Left wing panel of a tailless, hand-launched drone; it plugs onto the body. Datum: main tube axis at the joint; x forward, y outward, z up (mm).

- Root section: x 110 to -220, 42 thick, with a 2 mm end rib.
- Glued-in tubes: 14 diameter along y to 177; 8 diameter at x -105, z -3, to y 72; 8 diameter spar from (-25, 117, -2.5) to (-229, 637, -23). A bracket joins spar and main tube, y 115 to 179, top at z 8.8.
- From above: lock block, 13 wide, x 31, to y 24, underside z 9.
- Electrical plug 14 x 16 x 7 at x 59.
- Elevon 424 long, hinge swept 15° through (-204, 361). Its servo, 23 x 12 x 25, sits 104 ahead, removable from below in a 39 x 57 frame; its arm reaches out through the top skin, and its lead plugs into a socket, 10 x 12 x 4.4, glued in just inboard.
- Area with elevon at least 0.17 m², length along y under 850.
- Lift 36 N at y 327.
- 300 a year; light.

With no tail, the wing has to trim itself. The section is reflexed, the outer leading edge sweeps back by about 26°, and the chord line turns from 2° nose-up at the root to about 7° nose-down near the tip. The panel is 762 mm long with its rib and has about 0.19 m² with its elevon.

Bead foam, steam-moulded, gives this twisted shape in one shot, and the volume pays for the mould. Solid foam would be too heavy, so I core it from below to 5 mm walls. A ledge round the hollow takes a glued cover that closes the section again.

Foam stays where load enters: along both sockets and the spar, round the bracket and servo, and as a solid block behind the lock and plug. Two webs, 7 to 8 mm thick, cross the hollow. Tubes, plug, leads and servo all go into grooves and pockets that open downward; only the lock's pocket and a shallow seam are formed from above, so a two-part mould is enough. The walls of the hollow are up to about 35 mm deep, and if they were straight the foam would grip the cores; so they and the sides of the grooves open downward by 1°. In the underside only the cover's rim, 5 mm deep, and the short blind ends of the grooves stay square: there the foam gives enough. The elevon's cut-out is straight too, up to 18 mm high; its two ends, which the foam shrinks onto, still need 1° before the mould is cut.

CAD program (CadQuery, mm):

```python
"""Left wing, in the aircraft's own frame: x forward, y outward, z up. The brief's datum lies at (-345, 213, 0)."""

import cadquery as cq
from math import copysign, hypot, radians, sqrt, tan

SPAN = 1950
DRAFT = 2
CORE_DRAFT = 1  # of the hollow and the grooves, which open downward
WING_WALL = 5
FIT = 0.2
JOINT_Y, RIB = 213, 2
TRAILING_EDGE = 3
CAMBER = 1.6
WING_ROWS = [(56, -110, -542, 0, -12, 42), (80, -146, -548, 0, -12, 42), (96, -182, -551, 0, -12, 42), (118, -202, -554, 0, -12, 42), (160, -218, -560, 0, -12, 42),
             (JOINT_Y, -235, -565, 0, -12, 42), (260, -250, -567, -3, -12, 40), (330, -253, -568, -8, -13, 38), (400, -260, -569, -14, -13, 37), (460, -284, -579, -19, -14, 35),
             (560, -333, -602, -24, -15, 31), (760, -432, -648, -33, -17, 24), (860, -483, -671, -37, -18, 20), (915, -518, -683, -39, -18, 16),
             (950, -552, -691, -37, -19, 12), (968, -582, -694, -34, -20, 9), (SPAN / 2, -612, -695, -30, -20, 6)]
BLEND_ROWS = [(56, 18), (80, 16), (96, 7), (118, 1.5), (150, 0), (SPAN / 2, 0)]  # y, and how far the wing's nose swells into the fuselage
SEAM = (1.2, 0.8)  # width, depth
PANEL_SEAM_Y, PANEL_SEAM_END_X = 435, -508  # across the wing's back at its crank
MAIN_X, REAR_X = -345, -450
REAR_Z = -3  # the rear joiner lies low, under the valley of the wing's root
MAIN_SLEEVE = (14, 12.2)
MAIN_END_Y = 390
REAR_SLEEVE = (8, 6.2)
REAR_END_Y = 285
SPAR, SPAR_ROOT, SPAR_TIP = (8, 6), cq.Vector(-370, 330, -2.5), cq.Vector(-574, 850, -23)
KNUCKLE_Y = 330
KNUCKLE_WALL = 1.8
KNUCKLE_ROOM = [(MAIN_X + 10, KNUCKLE_Y - 2), (MAIN_X + 10, MAIN_END_Y + 4), (SPAR_ROOT.x - 34, MAIN_END_Y + 4), (SPAR_ROOT.x - 6, KNUCKLE_Y - 6)]
WING_HOLLOW = [(-256, 222), (-268, 262), (-271, 330), (-278, 400), (-302, 460), (-495, 846), (-602, 846), (-497, 440), (-508, 222)]
WEBS_Y, WEB, COVER_LAP = (400, 700), 6, 6  # the draft thickens the webs to 7 to 8, and takes up to 1 off the lap
ROOT_BLOCK_X, ROOT_BLOCK = -273, 29  # solid round lock and plug, from the main socket to here, and so far out from the joint
LOCK_X = -314
LOCK_WIDTH = 13
LOCK_FLOOR_Z = 9
LOCK_LENGTH = 48
WING_PLUG_X, WING_PLUG = -286, (14, 16, 7)
HINGE_X, HINGE_Y, HINGE_SWEEP = -549, 574, 15
ELEVON_IN = -138
ELEVON_OUT = 286
ELEVON_GAP = 2
SERVO_X = 104
SERVO_Z = -3
WING_SERVO = (23, 12, 25)
WING_SERVO_GAP = 5
SERVO_BAY, SERVO_BAY_AT = (34, 52), (SERVO_X + (WING_SERVO[0] - WING_SERVO[1]) / 2, -19)
WING_SERVO_PLAY = 0.3
SERVO_COVER, SERVO_FRAME_H, SERVO_FRAME_DRAFT = (39, 57, 1.6), 6, 6
EXTENSION = (10, 4.4, 12)
EXTENSION_AT = (103, -42, -11.5)


def row_at(rows, at):
    """The row at that station, on curves that pass through the given rows and never overshoot them."""
    k = min(max(sum(r[0] <= at for r in rows) - 1, 0), len(rows) - 2)
    step = rows[k + 1][0] - rows[k][0]
    t = (at - rows[k][0]) / step

    def rate(i, column):
        i = min(max(i, 0), len(rows) - 2)
        return (rows[i + 1][column] - rows[i][column]) / (rows[i + 1][0] - rows[i][0])

    def slope(i, column):
        before, after = rate(i - 1, column), rate(i, column)
        return 2 * before * after / (before + after) if before * after > 0 else 0

    return (at, *((1 + 2 * t) * (1 - t) ** 2 * rows[k][c] + t * (1 - t) ** 2 * step * slope(k, c)
                  + t * t * (3 - 2 * t) * rows[k + 1][c] + t * t * (t - 1) * step * slope(k + 1, c) for c in range(1, len(rows[0]))))


def even_rows(rows, start, end, count):
    """Rows at even steps along the outline, for a loft without bulges."""
    fine = [row_at(rows, start + (end - start) * k / 2000) for k in range(2001)]
    run = [0]
    for a, b in zip(fine, fine[1:]):
        run.append(run[-1] + hypot(b[0] - a[0], b[1] - a[1]))
    return [fine[0], *(fine[sum(r <= run[-1] * k / count for r in run)] for k in range(1, count)), fine[-1]]


def foil_z(row, share, side):
    """Height of the wing's upper (1), middle (0) or lower (-1) line at that share of the chord."""
    y, _, _, nose_z, tail_z, thick = row
    half = 5 * (thick - 1) * (0.2969 * sqrt(share) - 0.126 * share - 0.3516 * share**2 + 0.2843 * share**3 - 0.1036 * share**4)  # NACA four-digit thickness
    half += TRAILING_EDGE / 2 * share + row_at(BLEND_ROWS, y)[1] * 4.8 * sqrt(share) * (1 - share) ** 4
    return nose_z + (tail_z - nose_z) * share + CAMBER * thick * share * (1 - share) ** 2 + side * half


def wing_point(x, y, side=1):
    row = row_at(WING_ROWS, abs(y))
    return cq.Vector(x, y, foil_z(row, (row[1] - x) / (row[1] - row[2]), side))


def foil_points(row, count=12):
    """From the trailing edge over the top, round the nose and back."""
    shares = [((k / count) ** 2, copysign(1, -k)) for k in range(-count, count + 1)]
    return [cq.Vector(row[1] + (row[2] - row[1]) * s, row[0], foil_z(row, s, side)) for s, side in shares]


def wing_loft(start, end, count):
    sections = []
    for row in even_rows(WING_ROWS, start, end, count):
        points = foil_points(row)
        sections.append(cq.Wire.assembleEdges([cq.Edge.makeSpline(points, parameters=list(range(len(points)))), cq.Edge.makeLine(points[-1], points[0])]))
    return cq.Solid.makeLoft(sections)


WING_SKIN = wing_loft(JOINT_Y + RIB, SPAN / 2, 40)


def hinge_frame():
    inner, outer = (wing_point(HINGE_X - along * tan(radians(HINGE_SWEEP)), HINGE_Y + along) for along in (-90, 240))
    along = (outer - inner).normalized()
    forward = along.cross(cq.Vector(0, 0, 1)).normalized()
    return cq.Plane(origin=inner + along * (90 / along.y), xDir=forward, normal=forward.cross(along))


HINGE = hinge_frame()
SPAR_WAY = (SPAR_TIP - SPAR_ROOT).normalized()


def on_hinge(x, y, z=0):
    return HINGE.toWorldCoords((x, y, z))


def on_skin(x, y, side):
    spot = on_hinge(x, y)
    return wing_point(spot.x, spot.y, side)


WING_LEAD = [cq.Vector(WING_PLUG_X, JOINT_Y + WING_PLUG[1], 0), cq.Vector(WING_PLUG_X, 255, 0), cq.Vector(-318, 400, -8),
             *(on_hinge(EXTENSION_AT[0], EXTENSION_AT[1] - EXTENSION[2] - back, EXTENSION_AT[2]) for back in (24, 0))]


def servo_cover_plane():
    """Where the servo's cover meets its frame."""
    x, y = SERVO_BAY_AT
    aft, middle, fore = (HINGE.toLocalCoords(on_skin(x + dx, y, -1)).z for dx in (-20, 0, 20))
    along = on_hinge(40, 0, fore - aft) - on_hinge(0, 0)
    return cq.Plane(origin=on_hinge(x, y, middle + SERVO_COVER[2]), xDir=along, normal=along.cross(HINGE.yDir))


SERVO_COVER_PLANE = servo_cover_plane()


def flared(foot, height, draft):
    """A prism on a level wire, up or down by that height, that widens by its draft."""
    mouth = foot.offset2D(abs(height) * tan(radians(draft)), "intersection")[0]
    return cq.Solid.makeLoft([foot, mouth.moved(cq.Location((0, 0, height)))])


def pocket(outline, start, end, corner=0, draft=CORE_DRAFT, plane=cq.Plane.XY()):
    """A prism from height start to end that widens by its draft."""
    foot = cq.Wire.makePolygon([cq.Vector(x, y, start) for x, y in outline], close=True)
    if corner:
        foot = foot.fillet2D(corner, foot.Vertices())
    return flared(foot, end - start, draft).moved(cq.Location(plane))


def oblong(x, y, length, width):
    return [(x + a * length / 2, y + b * width / 2) for a, b in ((1, 1), (-1, 1), (-1, -1), (1, -1))]


def groove(start, end, d, opening, depth=40):
    """A round-bottomed groove, open upward (1) or downward (-1); its sides part toward the opening."""
    start, end, r = cq.Vector(start), cq.Vector(end), d / 2
    way = end - start
    mouth = r + depth * tan(radians(CORE_DRAFT))
    return (
        cq.Workplane(cq.Plane(origin=start, xDir=cq.Vector(0, 0, opening).cross(way), normal=way))
        .moveTo(-r, 0)
        .threePointArc((0, -r), (r, 0))
        .lineTo(mouth, depth)
        .lineTo(-mouth, depth)
        .close()
        .extrude(way.Length)
        .val()
    )


def lock_pocket():
    return pocket(oblong(LOCK_X, JOINT_Y, LOCK_WIDTH + FIT, LOCK_LENGTH + FIT), LOCK_FLOOR_Z, 45, corner=3)


def cover_prism():
    """The outline of the wing's cover; it runs out at the root."""
    root = (
        cq.Workplane("XY", origin=((WING_HOLLOW[0][0] + WING_HOLLOW[-1][0]) / 2, JOINT_Y, -70))
        .rect(WING_HOLLOW[0][0] - WING_HOLLOW[-1][0], 16)
        .extrude(110)
    )
    return cq.Workplane("XY", origin=(0, 0, -70)).polyline(WING_HOLLOW).close().offset2D(COVER_LAP).extrude(110).union(root)


def wing_cells():
    """The hollow, less the webs and the seats of sockets, spar, knuckle, lock and servo. It narrows upward, so that the foam lets go of the core."""
    across = cq.Vector(SPAR_WAY.y, -SPAR_WAY.x, 0) * (SPAR[0] / 2 + 4)
    flat = lambda points: [(p.x, p.y) for p in points]
    kept = [oblong(MAIN_X, 300, MAIN_SLEEVE[0] + 10, 200), oblong(REAR_X, JOINT_Y, REAR_SLEEVE[0] + 10, 2 * (REAR_END_Y - JOINT_Y + 6)), oblong((MAIN_X + ROOT_BLOCK_X) / 2, JOINT_Y, ROOT_BLOCK_X - MAIN_X, 2 * ROOT_BLOCK),
            *(oblong(-450, y, 500, WEB) for y in WEBS_Y),
            flat([SPAR_ROOT + across, SPAR_TIP + SPAR_WAY * 20 + across, SPAR_TIP + SPAR_WAY * 20 - across, SPAR_ROOT - across]),
            flat(on_hinge(*at) for at in oblong(SERVO_BAY_AT[0] - 2, SERVO_BAY_AT[1] - 3, SERVO_COVER[0] + 16, SERVO_COVER[1] + 18))]
    knuckle = cq.Wire.makePolygon([cq.Vector(x, y, -50) for x, y in KNUCKLE_ROOM], close=True)
    knuckle_seat = flared(knuckle.offset2D(WING_WALL, "intersection")[0], 90, CORE_DRAFT)
    cells = pocket(WING_HOLLOW, 25, -48).cut(*(pocket(outline, -50, 40) for outline in kept), knuckle_seat).clean()
    return cells.intersect(WING_SKIN.moved(cq.Location((0, 0, -WING_WALL)))).clean().Solids()


def servo_frame_seat():
    grown = 2 * SERVO_FRAME_H * tan(radians(SERVO_FRAME_DRAFT))
    return pocket(oblong(0, 0, *(side - grown + FIT for side in SERVO_COVER[:2])), SERVO_FRAME_H, -12, corner=3, draft=SERVO_FRAME_DRAFT, plane=SERVO_COVER_PLANE)


def panel_seam():
    nose_x = row_at(WING_ROWS, PANEL_SEAM_Y)[1] - 2
    floor = [(p.x, p.z - SEAM[1]) for p in (wing_point(nose_x + (PANEL_SEAM_END_X - nose_x) * (k / 12) ** 2, PANEL_SEAM_Y) for k in range(13))]
    return (
        cq.Workplane("XZ", origin=(0, PANEL_SEAM_Y, 0))
        .spline(floor)
        .lineTo(floor[-1][0], 25)
        .lineTo(nose_x, 25)
        .close()
        .extrude(SEAM[0] / 2, both=True)
        .val()
    )


def wing_tools():
    _, width, height = WING_SERVO
    case_x, case_y = SERVO_BAY_AT[0], -WING_SERVO_GAP - height / 2
    local = lambda outline, end, corner=0, draft=DRAFT: pocket(outline, end, -45, corner, draft, HINGE)
    recess = (
        cover_prism()
        .intersect(cq.Workplane(obj=WING_SKIN.moved(cq.Location((0, 0, -3)))))
        .cut(cq.Workplane(obj=WING_SKIN.moved(cq.Location((0, 0, WING_WALL)))))
    )
    below = [*recess.solids().vals(), *wing_cells(), groove((MAIN_X, JOINT_Y, 0), (MAIN_X, MAIN_END_Y, 0), MAIN_SLEEVE[0] + 0.1, -1),
             groove((REAR_X, JOINT_Y, REAR_Z), (REAR_X, REAR_END_Y, REAR_Z), REAR_SLEEVE[0] + 0.1, -1), groove(SPAR_ROOT, SPAR_TIP + SPAR_WAY, SPAR[0] + 0.1, -1),
             pocket(KNUCKLE_ROOM, MAIN_SLEEVE[0] / 2 + KNUCKLE_WALL + FIT, -40, corner=2),
             pocket(oblong(WING_PLUG_X, JOINT_Y + WING_PLUG[1] / 2, *WING_PLUG[:2]), WING_PLUG[2] / 2, -40),
             *(groove(a - (b - a).normalized() * 2, b + (b - a).normalized() * 2, 4 + k / 5, -1) for k, (a, b) in enumerate(zip(WING_LEAD, WING_LEAD[1:]))),
             servo_frame_seat(), local(oblong(*SERVO_BAY_AT, *SERVO_BAY), SERVO_Z - width / 2, corner=2),
             local(oblong(case_x, case_y, SERVO_BAY[0], height + 2), SERVO_Z + width / 2 + WING_SERVO_PLAY),
             local(oblong(case_x + 7, case_y - height / 2 - 6.5, 6, 15), SERVO_Z + 2),  # for the servo's lead
             local(oblong(EXTENSION_AT[0], EXTENSION_AT[1] - EXTENSION[2] / 2, EXTENSION[0] + FIT, EXTENSION[2] + FIT), EXTENSION_AT[2] + EXTENSION[1] / 2),
             local(oblong(SERVO_X, -0.5, 22, 9), 9, draft=5)]
    return [lock_pocket(), panel_seam()], below


def panel_skin():
    """The wing less the elevon's cut-out."""
    cut_out = (
        cq.Workplane(HINGE)
        .workplane(offset=-40)
        .center(ELEVON_GAP / 2 - 50, (ELEVON_IN + ELEVON_OUT) / 2)
        .box(100, ELEVON_OUT - ELEVON_IN + 3, 60, centered=(True, True, False))
    )
    return cq.Workplane(obj=WING_SKIN).cut(cut_out)


def make_left_wing():
    above, below = wing_tools()
    wing = panel_skin().val().cut(*above, *below).clean()
    return cq.Workplane(obj=wing)


result = make_left_wing()
```
